Two fan modules of about 10 kg each hang in 400 mm square hatches in the thin top of a ceiling fan filter unit, and a rail along each side of the hatches carries half their weight. Taking mid-length, the top's underside and the screw line 12 mm outside the hatch edge as datum, the rail receives M4 screws at ±98.75, ±228.75, ±358.75 and ±488.75 mm, meets end walls at ±586.2 mm with 4.1 mm holes 30 and 50 mm down, and carries a divider's flange 60 mm down, fixed 11 mm to the left of the middle on one rail and to the right on the other, each seen from outside. The top's end laps reach 19.2 mm down inside the end walls, the modules must lift out freely, and the rail must not resonate at 1,400 rpm in air of 5 to 40 °C; we need 4,000 identical rails a year.

The rail has to be stiff, light and clear of the hatch. I chose a 60 x 24 mm channel in 1 mm galvanised steel, laser cut and folded. Its web stands upright 1 mm outside the hatch edge and both flanges point away, so a module passes.

Each rail takes 49 N at each fan, 292 mm from its end. With I about 57,000 mm⁴ the sag there is 49 x 292² x (3 x 1,172 − 4 x 292)/(6EI) = 0.14 mm. For the rails alone that gives 15.8/√0.14 = 42 Hz, against 23 Hz of running speed.

The upper flange has eight 5.4 mm holes for clinch nuts, because nobody can hold a loose nut under a closed top. The end tabs are 36 mm wide and start 22 mm down, 2.8 mm below the top's laps. The lower flange has a rivet hole on each side of the middle, so one part serves both sides of the unit.

CAD program (CadQuery, mm):

```python
"""Bearer, drawn with its web on top; in the unit y points up and z toward the hatch.

The origin is at mid-length on the web's hatch-side face, 30 below the top's underside; the screw line is at z = -11.
"""

import cadquery as cq

SHEET = 0.8
LAP = 20  # riveted flanges
RIVET_LINE = 11
STEEL_RIVET_HOLE = 4.1
SHEET_NUT_HOLE = 5.4
SIDE = 1175
WALL_X = 587  # outer face of an end wall; its rivet heads stand beyond
SPAN = 2 * (WALL_X - SHEET)
FAN_X = SIDE / 4
FANS = (-FAN_X, FAN_X)
BEARER_H, BEARER_FLANGE, BEARER_T = 60, 24, 1  # two channels from end wall to end wall carry the fan modules
BEARER_RIVETS = (0, -20)
HOLDER_SCREW_PITCH = 130

BEARER_NUTS = [x + k * HOLDER_SCREW_PITCH for x in FANS for k in (-1.5, -0.5, 0.5, 1.5)]


def channel(plane, width, height, t):
    """A section with its back on top and its legs down."""
    outer, inner = width / 2, width / 2 - t
    return (
        plane.moveTo(-outer, -height)
        .lineTo(-outer, -2 * t)
        .tangentArcPoint((2 * t, 2 * t))
        .lineTo(outer - 2 * t, 0)
        .tangentArcPoint((2 * t, -2 * t))
        .lineTo(outer, -height)
        .lineTo(inner, -height)
        .lineTo(inner, -2 * t)
        .tangentArcPoint((-t, t))
        .lineTo(t - inner, -t)
        .tangentArcPoint((-t, -t))
        .lineTo(-inner, -height)
        .close()
    )


def flat(width, t):
    """Half of what stays flat between two bends."""
    return width / 2 - 2 * t


bearer = channel(cq.Workplane("YZ"), BEARER_H, BEARER_FLANGE, BEARER_T).extrude(flat(SPAN, BEARER_T), both=True)

# end tabs, clear of the housing's laps
tabs = channel(
    cq.Workplane("XZ", origin=(0, -flat(BEARER_H, BEARER_T), 0)), SPAN, LAP, BEARER_T
).extrude(LAP - 2 * flat(BEARER_H, BEARER_T))
bearer = bearer.union(tabs)

# Rivet holes along x through both ends
bearer = bearer.cut(
    cq.Workplane("YZ")
    .pushPoints([(y, -RIVET_LINE) for y in BEARER_RIVETS])
    .circle(STEEL_RIVET_HOLE / 2)
    .extrude(SIDE / 2, both=True)
)

for side, places, d in ((1, BEARER_NUTS, SHEET_NUT_HOLE), (-1, (-RIVET_LINE, RIVET_LINE), STEEL_RIVET_HOLE)):
    bearer = bearer.cut(
        cq.Workplane("XZ", origin=(0, side * BEARER_H / 2, 0))
        .pushPoints([(x, -RIVET_LINE) for x in places])
        .circle(d / 2)
        .extrude(side * LAP)
    )

result = bearer
```
